A sack clamp has two sheet-steel jaws, each turning on a level shaft. This piece turns an air cylinder's push into grip. Each clamp has two, so 600 a year.

Datum: the shaft's axis; u outward, v up, jaw open.

- Shaft: 20 diameter.
- Cylinder pin: 12 diameter, at (19, 91.5), in a fork with a 12.4 gap. The push is level, up to 2,180 N.
- The cylinder's body, 76 square, begins 18 inboard of the pin. It stays level while the jaw turns 36° and must not be touched.
- Jaw: 4 mm sheet. Its outer face slopes from (80, −7) to (145.5, −82.4), then drops 100. Beside this piece the sheet begins 6 down that slope.
- A flat bar, 30 × 4, lies across the inside of the lower fold, centred near (134, −87).
- The grip acts at the jaw's lower edge. Joints to shaft, jaw and bar are permanent.

The grip arrives at the jaw's lower edge, so a lever that stopped at the shaft would leave bare 4 mm sheet to carry it. I make lever and rib one piece, laser-cut from 12 mm S235 plate. The fork's gap is 12.4, but such plate may be rolled more than 0.5 too thick, and paint adds to that. So within 20 of the pin's centre the faces are ground to 12.2 at most, wherever the plate is thicker, and masked from paint.

Above the shaft it is a horn with a 13 radius eye. Its inboard side is hollowed, with a 10 radius in the throat, so the cylinder's body clears it when the jaw is shut. That throat is the weak section, about 30 across. With the jaw shut, the push acts 44 from its middle: 96 N m, or about 53 MPa.

Below, the outline slips under the slope where the sheet begins, follows its inner face and ends on the flat bar, which spreads the load along the fold. The shaft's hole has 0.2 of play for welding. The pin's hole is reamed after welding.

CAD program (build123d, mm):

```python
"""Jaw lever. A horn that the cylinder's foot clears when the jaws are shut; its toe runs on as a rib."""

from math import cos, radians, sin, tan
from build123d import *

LEAD = 1  # the pin hole's chamfer is half of this
END_PLAY = 0.2
CLEVIS_PIN_D = 12
SHAFT_D = 20
JAW_T = 4
JAW_FACES = ((91, 15), (100, 49), (100, 90))  # length and fall of tongue, slope and skirt
JAW_HEEL, JAW_SHOULDER = 12, 6
JAW_SWING = 36
LEVER_T, LEVER_HUB_R, LEVER_EYE_R, LEVER_THROAT_R = 12, 20, 13, 10
LEVER_PIN, LEVER_THROAT, LEVER_BELLY = (19, 91.5), (33, 47), (62, 50)
FOLD_BAR = (30, 4, 400)  # welded all round across the inside of the lower fold, it makes a box that gathers the skirt's load
RIB_L, RIB_ROOT, RIB_TIP, RIB_SHORT = 76, 30, 6, 4  # the lever runs on under the slope as a rib, over the bar's weld, and ends on the bar


def polar(r, angle, about=(0, 0)):
    return (about[0] + r * cos(radians(angle)), about[1] + r * sin(radians(angle)))


def under(point, fall, along, deep):
    """So far along a falling face from a point on it, and so deep beneath it."""
    return polar(deep, -fall - 90, polar(along, -fall, point))


JAW_LINE = [polar(-JAW_HEEL, -JAW_FACES[0][1], polar(SHAFT_D / 2 + JAW_T, 90 - JAW_FACES[0][1]))]  # the jaw's outer face
for _length, _fall in JAW_FACES:
    JAW_LINE.append(polar(_length, -_fall, JAW_LINE[-1]))
SLOPE_FALL, HALF_FOLD = JAW_FACES[1][1], (JAW_FACES[2][1] - JAW_FACES[1][1]) / 2
FOLD_FALL = SLOPE_FALL + HALF_FOLD
FOLD_AT = under(JAW_LINE[2], FOLD_FALL, 0, JAW_T / cos(radians(HALF_FOLD)) + FOLD_BAR[0] / 2 * tan(radians(HALF_FOLD)))  # the middle of the bar's back
LEVER_TOE = under(JAW_LINE[1], SLOPE_FALL, JAW_SHOULDER, 0)
RIB = [*[under(JAW_LINE[1], SLOPE_FALL, along, JAW_T) for along in (JAW_SHOULDER, RIB_L)], under(FOLD_AT, FOLD_FALL, -FOLD_BAR[0] / 2, FOLD_BAR[1]),
       *[under(FOLD_AT, FOLD_FALL, FOLD_BAR[0] / 2 - RIB_SHORT, FOLD_BAR[1] + deep) for deep in (0, RIB_TIP)], under(LEVER_TOE, SLOPE_FALL, 0, JAW_T + RIB_ROOT)]


def mouths(part, d):
    """The edges of the holes of that diameter."""
    return part.edges().filter_by(GeomType.CIRCLE).filter_by(lambda edge: abs(2 * edge.radius - d) < 1e-6)


eye_in, eye_out = polar(LEVER_EYE_R, 180 + JAW_SWING, LEVER_PIN), polar(LEVER_EYE_R, 45, LEVER_PIN)
hub_in, hub_low = polar(LEVER_HUB_R, 90 + JAW_SWING), polar(LEVER_HUB_R, -100)
with BuildPart() as part:
    with BuildSketch():
        with BuildLine():
            FilletPolyline(hub_in, LEVER_THROAT, eye_in, radius=LEVER_THROAT_R)
            ThreePointArc(eye_in, polar(LEVER_EYE_R, 120, LEVER_PIN), eye_out)
            ThreePointArc(eye_out, LEVER_BELLY, LEVER_TOE)
            Polyline(LEVER_TOE, *RIB, hub_low)
            ThreePointArc(hub_low, polar(LEVER_HUB_R, 200), hub_in)
        make_face()
    extrude(amount=LEVER_T, dir=(0, 0, 1))
    Hole((SHAFT_D + END_PLAY) / 2)
    with Locations(LEVER_PIN):
        Hole(CLEVIS_PIN_D / 2)
    chamfer(mouths(part, CLEVIS_PIN_D), LEAD / 2)

result = part.part
```
